At the end of a robot arm's forearm, the wrist rolls in a small ball bearing. The cap holds that bearing's outer ring in the head below it. Datum: roll axis, z = 0 on the ring's exposed face, z toward the wrist.

- Bearing 17 × 26 × 5 mm; the outer ring's face starts at 23.6 mm.
- Head: outline 30 × 48 mm with R7 corners, top at z = −2.7. Pilots for four 2.2 mm countersunk screws, heads 3.8 mm, at (±10.5, ±11.5).
- The head's own two screws lie deeper, at (10.4, 17.5) and (−10.4, −17.5), heads 4.2 mm. They must be reachable with the cap fitted.
- A 19.6 mm collar turns inside.
- The wrist turns ±90° at z = 2.3.
- Tilt on the bearing: about 0.3 N m.
- 50 a year, for indoor use.

The cap takes the head's outline, 30 × 48 mm, so the forearm ends cleanly. It is 4 mm thick and finishes at z = 1.5, 0.8 mm below the turning wrist. All four screws are countersunk flush for that reason.

A 26.1 mm recess, 2.5 mm deep, centres the cap on the ring. The ring stands 2.7 mm above the head, so 0.2 mm stays open and the screws press on the ring alone. The opening of 23.6 mm clears the collar by 2 mm all round.

Two 5 mm holes let the head's screws and a driver through. The head then comes off the forearm with its bearing still clamped. Between each hole and the nearest countersink, 1.2 mm of plastic remains at the outer face, where the hole's edge has a 0.3 mm chamfer.

PLA is enough for 300 / 26 = 12 N at the ring's edge. It prints solid on its outer face, recess up.

The part in build123d (millimetres):

```python
"""Roll cap. Clamps the roll bearing's outer ring into the head; the head's two screws pass through it."""

from collections import namedtuple
from build123d import *

BREAK = 0.3
PUSH = 0.2  # on the diameter of a countersink; the holes for the head's screws get four times as much
SNUG = 0.1  # on the diameter of the ring's recess: it prints line to line, and the screws draw it home without play
Bearing = namedtuple("Bearing", "bore outer width collar shoulder lip")  # collar and shoulder each touch one ring only; lip: what covers the outer ring
SMALL = Bearing(17, 26, 5, 19.6, 23.6, 1.5)
Tapper = namedtuple("Tapper", "d pilot clear head head_h")
ST22 = Tapper(2.2, 1.7, 2.5, 4.2, 1.8)
SUNK_HEAD = 3.8
SUNK_RIM = 0.3
RETAINER_T = 4
FORE_W, FORE_H, FORE_EDGE = 30, 48, 7
HEAD_X = 10.4
HEAD_Y = 17.5
CAP_SCREW_X = 10.5
CAP_SCREW_Y = 11.5
HIGH = (Align.CENTER, Align.CENTER, Align.MAX)
FLIP = Rot(180, 0, 0)
HEAD_SCREWS = [(HEAD_X, HEAD_Y), (-HEAD_X, -HEAD_Y)]
CAP_HOLES = [Vector(x * CAP_SCREW_X, y * CAP_SCREW_Y) for x in (1, -1) for y in (1, -1)]


def turned(*outline, arc=360):
    """A body of revolution about z through (r, z) corners."""
    with BuildPart() as body:
        with BuildSketch(Plane.XZ):
            Polygon(*outline, align=None)
        revolve(axis=Axis.Z, revolution_arc=arc)
    return body.part


def bore(d, depth, lead_in=BREAK):
    """A hole down from z = 0, with its lead-in."""
    return turned((0, 0), (d / 2 + lead_in, 0), (d / 2, -lead_in), (d / 2, -depth), (0, -depth))


def retainer(outline, bearing, holes):
    """A plate that centres on a bearing's outer ring and clamps it with countersunk screws; z = 0 lies on the ring."""
    with BuildPart() as plate:
        with BuildSketch(Plane.XY.offset(bearing.lip)):
            add(outline)
            Circle(bearing.shoulder / 2, mode=Mode.SUBTRACT)
        extrude(amount=-RETAINER_T)
        chamfer(plate.edges().group_by(Axis.Z)[-1], BREAK)
        with Locations(Pos(0, 0, bearing.lip - RETAINER_T) * FLIP):
            add(bore(bearing.outer + SNUG, RETAINER_T - bearing.lip), mode=Mode.SUBTRACT)
        with Locations(*[(p.X, p.Y, bearing.lip) for p in holes]):
            Cylinder((SUNK_HEAD + PUSH) / 2, SUNK_RIM - PUSH / 2, align=HIGH, mode=Mode.SUBTRACT)
            with Locations((0, 0, PUSH / 2 - SUNK_RIM)):
                add(bore(ST22.clear, RETAINER_T, (SUNK_HEAD + PUSH - ST22.clear) / 2), mode=Mode.SUBTRACT)
    return plate.part


with BuildSketch() as outline:
    RectangleRounded(FORE_W, FORE_H, FORE_EDGE)
    with Locations(*HEAD_SCREWS):
        Circle(ST22.head / 2 + 2 * PUSH, mode=Mode.SUBTRACT)

result = retainer(outline.sketch, SMALL, CAP_HOLES)
```
